Between the edges of a busbar pack and the cover above them, one leg of an elbow has a 2 mm gap that needs a soft filler to keep the bars from shifting up and down. The space is 24 mm wide between two side rails, which must close on the pack and not on the filler. Measured along the leg from the crossing of the centre lines, it runs from a 45° diagonal, where the other leg's filler begins, to 215 mm, where a sealant takes over. The bars' edges can reach 130 °C briefly after a fault. The yearly need is 8,000.

The filler has to press on edges that won't all stand at the same height, and stay springy when hot. Closed-cell silicone sponge does both, and it comes as strip that only needs cutting.

I make it 3 mm thick, so the cover squeezes it by a third into the 2 mm gap and it still touches a bar that sits slightly low. At 23 mm wide it leaves 0.5 mm on each side, so it can't hold the rails off the pack. One end is cut at 45° to meet the other leg's strip on the diagonal. The other is square at 215 mm and leaves the mouth free for the sealant.

The model, in OpenSCAD:

```openscad
// Edge liner. Sponge strip that lies between the rails and presses on the edges of the bars; drawn at its free thickness.

$fn = 96;

LEG = 225;  // from the crossing of the centre lines to the housing's end
POLES = ["L1", "L2", "L3", "N"];  // from the outside of the turn inward
BAR_T = 5;
SLEEVE_T = 0.5;  // four layers of film
PACK_PITCH = BAR_T + 2 * SLEEVE_T;
PACK_T = len(POLES) * PACK_PITCH;
LINER_T = 3;
LINER_W = PACK_T - 1;
SEAL_DEPTH = 10;
LINER_END = LEG - SEAL_DEPTH;

// The leg runs along +x; its near end is mitred on the elbow's diagonal.
linear_extrude(height = LINER_T, center = true)
    polygon([
        [-LINER_W / 2, -LINER_W / 2],
        [LINER_END, -LINER_W / 2],
        [LINER_END, LINER_W / 2],
        [LINER_W / 2, LINER_W / 2]
    ]);
```
